The plastic covers of a towed underwater vehicle grow and shrink by up to 9 mm each way against its stainless midplate. They are screwed to small stainless blocks, which must slide along with them. This part guides one block.
- The midplate is nominally 8 mm thick, but hot-rolled plate may measure 9.2. It has a slot 10.4 mm wide.
- The block's arm lies under the plate and has an M6 thread below the slot.
- An M6 x 20 socket screw, with a 10 mm head, comes from above and must be fully tight.
- The block must not drop, and must stay free to slide on any plate within those limits.
- About 150 N up or down when the cable snatches.
- Sea water, no grease, years between services.
- Two zincs, screwed to the midplate, guard the stainless frame. They are reckoned to last 4800 h in the water.
- 96 a year.

The screw must be tight while the plate stays loose, so the bush takes the clamping force itself. Its shank stands on the block's arm and is 9.6 mm long, which leaves 0.4 mm on the thickest plate and 1.6 on a nominal one. Acetal would slide well but creep under the screw, and stainless could gall on the stainless slot. Phosphor bronze does neither. Beside so much stainless it would corrode in sea water, but the contact that couples it to the midplate couples it to the zincs too. They must therefore be renewed before they are spent. That contact is loose, though, and may fail at times, while the stainless block and screw stay tight on the bush and then corrode it unguarded. So the bushes must be looked at whenever the zincs are renewed, and any that is pitted or thinned replaced.

The shank is 10 mm in diameter, with 0.4 mm of play in the slot, and a 6.6 mm hole clears the screw. An 18 mm flange, 2 mm thick, reaches 3.8 mm over the slot on each side and carries the block. The screw then enters the arm by 8.4 mm.

It is turned and drilled from bar in one chucking, parted off and faced. A 0.5 mm chamfer leads the shank into the slot.

The model, in build123d:

```python
"""Slide bush. Screwed tight to a seam block, it leaves the midplate free between its flange and the block's arm."""

from build123d import *

PLATE_T = 8
SLIDE_D = 10
SLIDE_FLANGE_D = 18
SLIDE_FLANGE_T = 2
SLIDE_PLAY = 0.4
PLATE_PLAY = 1.2  # hot-rolled plate may be this much over its nominal thickness
SLIDE_L = PLATE_T + PLATE_PLAY + SLIDE_PLAY  # the shank is longer than the thickest plate by this play
LEAD_IN = 0.5
CLEAR = {3: 3.4, 5: 5.5, 6: 6.6, 8: 9, 10: 11, 12: 13.5}
ON = (Align.CENTER, Align.CENTER, Align.MIN)

with BuildPart() as bush:
    Cylinder(SLIDE_D / 2, SLIDE_L, align=ON)
    chamfer(bush.edges().sort_by(Axis.Z)[0], LEAD_IN)
    with Locations((0, 0, SLIDE_L)):
        Cylinder(SLIDE_FLANGE_D / 2, SLIDE_FLANGE_T, align=ON)
    Hole(CLEAR[6] / 2)

result = bush.part
```
